This short shaft takes a small reducer's output to a bevel pinion in a robot's wrist. Distances run from the reducer's output face toward the pinion.

- Output face: 14 mm bore and eight M5 threads on a 27 mm circle.
- A pilot bearing for the reducer's input shaft, 5 x 11 x 5 mm, must sit inside this part, from -2.5 to +2.5. Its inner ring turns much faster.
- A seal for a 40 mm shaft runs from +0.5 to +4.5.
- Bevel pinion: bore 11.97 mm, pressed on, with a 4 x 4 x 8 mm key. Its back is at +11, behind a 0.5 mm shim of 18 mm outside.
- A wall stands at +24.5.

Peak torque is 22.5 N m. The tooth force acts at +19 and is about 1.1 kN. Grease on the pinion's side. 300 a year.

The narrow pinion bore governs. Under the 2.5 mm keyway a core of 9.5 mm is left, and 22.5 N m gives it 16 x 22,500 / (π x 9.5³) = 134 MPa of shear. 42CrMo4 bears that with a wide margin. The press fit drives the pinion, and the key backs it up.

The 12 mm end stops at +22.5, 2 mm short of the wall. An 18 mm shoulder at +10.5 backs the shim, so the tooth force has a lever of only about 9 mm.

A flange 40 mm across and 5 mm thick does two jobs: eight 5.5 mm holes take the output screws, and its rim is the seal's running face.

On the reducer's side a 13.98 mm spigot centres the shaft. It is bored to 11.02 mm for the pilot bearing, with a 9.2 mm relief behind, so that the fast inner ring touches nothing. Turning makes all of it true to one axis; only the keyway and holes follow.

CAD program (CadQuery, mm):

```python
"""Pinion shaft, along z. The reducer's output face is at z = 51.5, and the pinion lies toward -z: a distance d in the brief is z = 51.5 - d."""

import cadquery as cq

PILOT_FIT = 0.01  # the spigot is this much under the reducer's bore, on the radius
RING_PLAY = 0.02
CLEARANCE = {5: 5.5}
EDGE = 0.3  # chamfer of the square outside corners

PILOT_BEARING = (5, 11, 5)
PILOT_SEAT = (PILOT_BEARING[1] + RING_PLAY) / 2
J6_LEVEL = 54.5
J6_OUTPUT = J6_LEVEL - 3
J6_BORE = 7
J6_SCREWS = (27, 8)  # bolt circle, count
PINION_SEAL = (40, 47, 4)
SHIM_T = 0.5
PINION_SHIM = (12.1, 18)
BEVEL_SHAFT = 12
BEVEL_SHAFT_END = 29
BEVEL_BACK = 40.5
PINION_FLANGE, J6_PILOT_LEVEL = J6_OUTPUT - 5, J6_OUTPUT - 2.5
PINION_KEY, PINION_KEY_AT, PINION_KEY_FLOOR = (4, 8, 4), (BEVEL_SHAFT_END + BEVEL_BACK) / 2, BEVEL_SHAFT / 2 - 2.5  # DIN 6885

shaft_r = BEVEL_SHAFT / 2
shoulder_r = PINION_SHIM[1] / 2
flange_r = PINION_SEAL[0] / 2
spigot_r = J6_BORE - PILOT_FIT
shoulder = BEVEL_BACK + SHIM_T
top = J6_PILOT_LEVEL + PILOT_BEARING[2]

PINION_SHAFT = [
    (0, BEVEL_SHAFT_END),
    (shaft_r - EDGE, BEVEL_SHAFT_END),
    (shaft_r, BEVEL_SHAFT_END + EDGE),
    (shaft_r, shoulder),
    (shoulder_r - EDGE, shoulder),
    (shoulder_r, shoulder + EDGE),
    (shoulder_r, PINION_FLANGE),
    (flange_r - EDGE, PINION_FLANGE),
    (flange_r, PINION_FLANGE + EDGE),
    (flange_r, J6_OUTPUT - EDGE),
    (flange_r - EDGE, J6_OUTPUT),
    (spigot_r, J6_OUTPUT),
    (spigot_r, top - EDGE),
    (spigot_r - EDGE, top),
    (0, top),
]

shaft = cq.Workplane("XZ").polyline(PINION_SHAFT).close().revolve(360, (0, 0, 0), (0, 1, 0))

# pilot bearing's seat
seat = cq.Workplane("XY", origin=(0, 0, J6_PILOT_LEVEL)).circle(PILOT_SEAT).extrude(PILOT_BEARING[2])

# room for the inner ring
recess = cq.Workplane("XY", origin=(0, 0, J6_PILOT_LEVEL - 1)).circle(9.2 / 2).extrude(1)

# screw holes; the bolt circle straddles its axes
screw_holes = (
    cq.Workplane("XY", origin=(0, 0, PINION_FLANGE))
    .polarArray(J6_SCREWS[0] / 2, 180 / J6_SCREWS[1], 360, J6_SCREWS[1])
    .circle(CLEARANCE[5] / 2)
    .extrude(J6_OUTPUT - PINION_FLANGE)
)

# keyway
keyway = (
    cq.Workplane("YZ", origin=(PINION_KEY_FLOOR, 0, PINION_KEY_AT))
    .rect(*PINION_KEY[:2])
    .extrude(shaft_r - PINION_KEY_FLOOR)
    .edges("|X")
    .fillet(1.9)
)

result = shaft.cut(seat).cut(recess).cut(screw_holes).cut(keyway)
```
